This part closes the front half of a low rack-carrying robot from above, with the forward halves of both wheel openings; 2,000 are needed a year. Measured from the floor midway between the wheels, x forward, it lies on a ledge 205 mm high inside a rim at y = ±379 and x = 526, with a tongue to x = 561, and four posts with M4 threads end at z = 253, at (335, ±118) and (282, ±178). A guard slides 60 mm up and down through it (radius 272 about the datum, squared to 502 x 454 with 29 corners, and a 54 radius nose about x = 294), a plate hangs at z = 292, a rear cover starts at x = -3, the 220 mm tyres turn 110 up, and up to 10 higher or lower as their rockers swing, under fixed liners of up to 125 radius, the body's sides lean in 5 degrees from y = ±400 at z = 72 to a shoulder at z = 195, and a scanner head 53 across at x = 497 must see 260 degrees at z = 230.

The cover needs two heights: low round the scanner, high over the posts. I mould it in ABS with a 3 mm wall. The deck lies in the rim with its top at 208, under the scanner's beam. Only a wedge-shaped tower rises to 256, where four countersunk screws reach the posts.

The tower's widest shoulder in the scanner's view is at x = 258, y = ±243. Seen from the scanner that is atan(243/239) = 45 degrees off straight back, so almost 270 degrees stay free. Its flanks lean in 5 degrees, which also lets it leave the mould.

Over each wheel a drum of 143 radius clears the liner by about 15. Its outer face laps over the body's side, with an opening of 122 radius, 12 clear of the tyre at rest and still 2 when the wheel has risen by its full 10. The guard passes with a 3 mm gap all round, and the scanner stands in an 85 mm square hole. At the crown the edge stops 3 mm short of x = 0, so that the two covers never touch.

The model, in FreeCAD:

```python
"""Front cover."""

import FreeCAD as App
import Part
from FreeCAD import Vector
from math import acos, asin, atan2, cos, degrees, hypot, radians, sin, tan

HALF_L, CORNER_X = 577, 355
HALF_W, CORNER_R = 400, 175
CORNER_Y = HALF_W - CORNER_R
END_R = ((HALF_L - CORNER_X) ** 2 + CORNER_Y**2 - CORNER_R**2) / (2 * (HALF_L - CORNER_X - CORNER_R))
END_ANGLE = degrees(asin(CORNER_Y / (END_R - CORNER_R)))
SKIRT_Z = 72
SHOULDER_Z = 195
DECK_Z = 208
ROOF_Z = 256
WALL = 3
LEAN = 5
SEAM = 0.5
INSIDE_R = 1.5
DECK_INSET = 21
DECK_BACK = 30
NOSE_Y, NOSE_INSET = 97, 16
CROWN_GAP = 6
ARCH_R, ARCH_IN, ARCH_BACK, ARCH_EDGE = 143, 122, 250, 2.5
TOWER = [(35, 285), (102, 266), (166, 238), (187, 245), (258, 243), (400, 75)]
TOWER_LEAN, TOWER_BLEND = 5, 2
SCANNER_X = 497
SCANNER_HOLE = 85
FRONT_POSTS = [(335, -118), (282, -178), (282, 178), (335, 118)]
WHEEL_R = 110
MODULE = 3
GUIDE_X = 222
GUIDE_Y = 198
RING_TEETH = 174
TURN_PINION_TEETH = 22
TURN_X = MODULE * (RING_TEETH + TURN_PINION_TEETH) / 2
GUARD_R = 272
GUARD_NOSE = 54
GUARD_EAR = 29
GUARD_GAP = 3
PASS = {4: 4.5}  # ISO 273, medium


def polar(r, angle, x=0, y=0):
    return Vector(x + r * cos(radians(angle)), y + r * sin(radians(angle)), 0)


def slope(angle):
    return tan(radians(angle))


def directions(points):
    """The unit vectors into and out of each corner of a closed outline."""
    ways = [(b - a).normalize() for a, b in zip(points, points[1:] + points[:1])]
    return list(zip(ways[-1:] + ways[:-1], ways))


def draw_in(points, amount):
    """Moves the sides of a counterclockwise outline inwards; its corners stay sharp."""
    moved = []
    for p, (a, b) in zip(points, directions(points)):
        na, nb = Vector(-a.y, a.x, 0), Vector(-b.y, b.x, 0)
        moved.append(p + (na + nb) * (amount / (1 + na.dot(nb))))
    return moved


def outline(points, radii=None):
    """A closed wire with a radius for each corner, 0 for a sharp one."""
    corners = []
    for p, (a, b), r in zip(points, directions(points), radii or [0] * len(points)):
        if r:
            half = a.getAngle(b) / 2
            reach = r * tan(half)
            middle = p + (b - a).normalize() * (r / cos(half) - r)
            corners.append([p - a * reach, middle, p + b * reach])
        else:
            corners.append([p])
    edges = []
    for corner, following in zip(corners, corners[1:] + corners[:1]):
        if len(corner) == 3:
            edges.append(Part.Arc(*corner).toShape())
        edges.append(Part.LineSegment(corner[-1], following[0]).toShape())
    return Part.Wire(edges)


def oblong(length, width, radius=0, x=0, z=0):
    u, v = length / 2, width / 2
    points = [Vector(x - u, -v, z), Vector(x + u, -v, z), Vector(x + u, v, z), Vector(x - u, v, z)]
    return outline(points, [radius] * 4)


def lever(a, ra, b, rb):
    """Two eyes and the tangents between them."""
    way = degrees(atan2(b[1] - a[1], b[0] - a[0]))
    spread = degrees(acos((ra - rb) / hypot(b[0] - a[0], b[1] - a[1])))
    first = [polar(ra, way + t, *a) for t in (spread, 180, -spread)]
    second = [polar(rb, way + t, *b) for t in (-spread, 0, spread)]
    return Part.Wire([
        Part.Arc(*first).toShape(),
        Part.LineSegment(first[2], second[0]).toShape(),
        Part.Arc(*second).toShape(),
        Part.LineSegment(second[2], first[0]).toShape(),
    ])


def pad(wire, start, end):
    """Extrudes a wire in the XY plane between two levels."""
    return Part.Face(wire).extrude(Vector(0, 0, end - start)).translated(Vector(0, 0, start))


def countersunk(places, d, top, bottom):
    """Seats for ISO 10642 heads."""
    r = PASS[d] / 2
    sink = (2.24 * d - PASS[d]) / 2
    tools = []
    for x, y in places:
        tools.append(Part.makeCylinder(r, top - bottom, Vector(x, y, bottom)))
        tools.append(Part.makeCone(r, r + sink, sink, Vector(x, y, top - sink)))
    return tools


def plan(inset=0, back=0, start=-10):
    """The front end of the body in plan, drawn in by inset and set back along x."""
    r, x = CORNER_R - inset, CORNER_X - back
    corner = [polar(r, a, x, CORNER_Y) for a in (90, 60, END_ANGLE)]
    other = [Vector(p.x, -p.y, 0) for p in corner]
    sides = Part.makePolygon([corner[0], Vector(start, HALF_W - inset, 0), Vector(start, inset - HALF_W, 0), other[0]])
    return Part.Wire(sides.Edges + [
        Part.Arc(*other).toShape(),
        Part.Arc(other[2], Vector(HALF_L - inset - back, 0, 0), corner[2]).toShape(),
        Part.Arc(*corner[::-1]).toShape(),
    ])


def lean(z):
    return (z - SKIRT_Z) * slope(LEAN)


def both_sides(half):
    return half + [(-y, z) for y, z in half[::-1]]


def nose(grow, start, end):
    """The tongue of the deck that runs out to the nose."""
    sides = [(490, -NOSE_Y - 30 - grow), (580, 15 - NOSE_Y - grow), (580, NOSE_Y - 15 + grow), (490, NOSE_Y + 30 + grow)]
    tongue = pad(outline([Vector(x, y, 0) for x, y in sides]), start, end)
    return pad(plan(NOSE_INSET - grow), start, end).common(tongue)


def deck(grow, start, end):
    return pad(plan(DECK_INSET - grow, DECK_BACK), start, end).fuse(nose(grow, start, end)).removeSplitter()


def barrel(depth=0, outer=HALF_W + 20):
    """The drum of the left wheel arch."""
    start = ARCH_BACK + depth
    r = ARCH_R - depth - (outer - HALF_W) * slope(0.7)
    return Part.makeCone(r + (outer - start) * slope(0.7), r, outer - start, Vector(0, start, WHEEL_R), Vector(0, 1, 0))


def hood(depth):
    """The raised part of the cover as a solid: a wedge, which the scanner sees past."""
    foot, top = DECK_Z - WALL - depth, ROOF_Z - depth
    half = [(-40, TOWER[0][1]), *TOWER]
    corners = [(x, -y) for x, y in half] + half[::-1]
    hollow = TOWER[2][0]  # the walls turn inwards here, round a cone that widens from the foot

    def section(z):
        drawn = (z - foot) * slope(TOWER_LEAN)
        points = draw_in([Vector(x, y, z) for x, y in corners], depth + 0.01 - depth * slope(TOWER_LEAN) + drawn)
        radii = [drawn if x == hollow else 20 - depth - drawn if x > 200 else 0 for x, y in corners]
        return outline(points, radii)

    tower = Part.makeLoft([section(foot + 2), section(top)], True, True)
    edges = [e for e in tower.Edges
             if abs(e.Vertexes[0].Z - e.Vertexes[-1].Z) < 0.1 and e.CenterOfMass.z > DECK_Z and e.CenterOfMass.x > 0]
    return tower.makeFillet(INSIDE_R + WALL - depth, edges)


def arch_limit(out):
    """The room between the two arches' faces, which lean in a little."""
    start, end = SKIRT_Z + SEAM, 270
    width = 2 * (HALF_W + 0.3 + out)
    drawn = 2 * (end - start) * slope(0.6)
    return Part.makeLoft([oblong(500, width, z=start), oblong(500 - drawn, width - drawn, z=end)], True, True)


def guard(inset, start, end):
    """It has no waist along x, so that the covers slide off it."""
    return [
        Part.makeCylinder(GUARD_R - inset, end - start, Vector(0, 0, start)),
        pad(oblong(2 * (GUIDE_X + GUARD_EAR - inset), 2 * (GUIDE_Y + GUARD_EAR - inset), GUARD_EAR - inset), start, end),
        pad(lever((150, 0), GUARD_NOSE + 30 - inset, (TURN_X, 0), GUARD_NOSE - inset), start, end),
    ]


def mirrored(shape):
    return shape.mirror(Vector(0, 0, 0), Vector(0, 1, 0))


arch = barrel().common(arch_limit(WALL)).removeSplitter()
face = max(arch.Faces, key=lambda f: f.CenterOfMass.y)
arch = arch.makeFillet(ARCH_EDGE, [e for e in face.Edges if not isinstance(e.Curve, Part.Line)])
edge = HALF_W - DECK_INSET - 1
flank = [(HALF_W + 2, 50), (HALF_W + 2, WHEEL_R + 4), (HALF_W + 0.3 - lean(WHEEL_R + 4), WHEEL_R + 4), (HALF_W + 0.3 - lean(SHOULDER_Z), SHOULDER_Z + 0.2),
         (edge + 2.3, DECK_Z + 0.3), (edge, DECK_Z + 0.3), (edge, DECK_Z - WALL)]
# under the deck it laps over the shell
shell = Part.Face(outline([Vector(-200, y, z) for y, z in both_sides(flank)])).extrude(Vector(400, 0, 0))
arch = arch.cut(shell.common(arch_limit(0))).removeSplitter()
arch = arch.cut(Part.makeCylinder(ARCH_IN, 40, Vector(0, HALF_W - 30, WHEEL_R), Vector(0, 1, 0))).removeSplitter()

wheel_room = barrel(WALL).common(arch_limit(0)).removeSplitter()

p = deck(-SEAM, DECK_Z - WALL, DECK_Z).fuse(hood(0)).removeSplitter()
# the foot of the tower on the deck
foot_edges = [e for e in p.Edges
              if abs(e.CenterOfMass.z - DECK_Z) < 0.1
              and e.CenterOfMass.x < TOWER[-1][0] + 1
              and abs(e.CenterOfMass.y) < TOWER[0][1] + 1]
p = p.makeFillet(TOWER_BLEND, foot_edges)
p = p.fuse([arch, mirrored(arch)]).removeSplitter()
p = p.cut([hood(WALL), wheel_room, mirrored(wheel_room)]).removeSplitter()

crown = [(-200, 0), (CROWN_GAP / 2 + 2.5, 0), (CROWN_GAP / 2 - 0.5, 300), (-200, 300)]
p = p.cut(Part.Face(outline([Vector(x, -450, z) for x, z in crown])).extrude(Vector(0, 900, 0))).removeSplitter()

# the gear guard rises through the roof
p = p.cut(guard(-GUARD_GAP, ROOF_Z - WALL, ROOF_Z)).removeSplitter()
p = p.cut(countersunk(FRONT_POSTS, 4, ROOF_Z, ROOF_Z - WALL))
p = p.cut(pad(oblong(SCANNER_HOLE, SCANNER_HOLE, 10, SCANNER_X), DECK_Z - WALL, DECK_Z))

result = p.removeSplitter()
Part.show(result)
```
